- Two upright rods hold a gumball machine's canister down on its hopper. This part passes their pull to the canister's top.
- Datum: canister axis and its flat top face.
- Canister: clear plastic, filling hole 118 mm across; top face flat out to 134 mm, and 137 mm across in all.
- Rods: 56 mm either side of the axis, so inside the filling hole. They are 5 mm across under heads of 9 mm.
- Load: at most 34 N a rod, when a full machine of 6.8 kg is lifted by its canister, besides finger-tight screwing.
- Balls are poured in through the middle; keep at least 85 mm clear.
- Indoors, under a lid, touched by the operator when refilling.
- 20,000 a year.

The rods stand 3 mm inside the edge of the filling hole, so something must bridge from their heads out to the canister. A flat ring does that for both rods and spreads the pull around the plastic.

It is blanked from 2 mm aluminium 5052-H32, with outline, opening and rod holes punched in one stroke. Aluminium needs no plating under the lid. Tumbling takes off the burrs, since hands reach through.

The ring is 132 mm across, so it stays on the flat face. Its opening is 112 mm, with two tabs 14 mm wide that reach in under the rods' heads and leave 98 mm between them for filling. The rod holes are 5.2 mm.

At 34 N, acting 3 mm inside the support, a tab carries 34 x 3 / (14 x 2² / 6) = 11 MPa. That leaves ample room for the finger-tight preload.

The part in OpenSCAD (millimetres):

```openscad
// Top ring.

$fn = 96;

TOP_RING_R = 66;
TOP_RING_T = 2;
TOP_RING_HOLE = 5.2;
SIDE_ROD_AT = 56;

RING_FN = 360;  // facets of the large circles

module tabs() {
    for (x = [SIDE_ROD_AT + 3, -SIDE_ROD_AT - 3])
        translate([x, 0])
            offset(r = 4) offset(delta = -4)
                square([20, 14], center = true);
}

// Rounded where the tabs meet the inner edge of the ring
module opening() {
    offset(r = 2) offset(delta = -2)
        difference() {
            circle(r = SIDE_ROD_AT, $fn = RING_FN);
            tabs();
        }
}

module ring() {
    linear_extrude(height = TOP_RING_T)
        difference() {
            circle(r = TOP_RING_R, $fn = RING_FN);
            for (x = [SIDE_ROD_AT, -SIDE_ROD_AT])
                translate([x, 0])
                    circle(d = TOP_RING_HOLE);
            opening();
        }
}

ring();
```
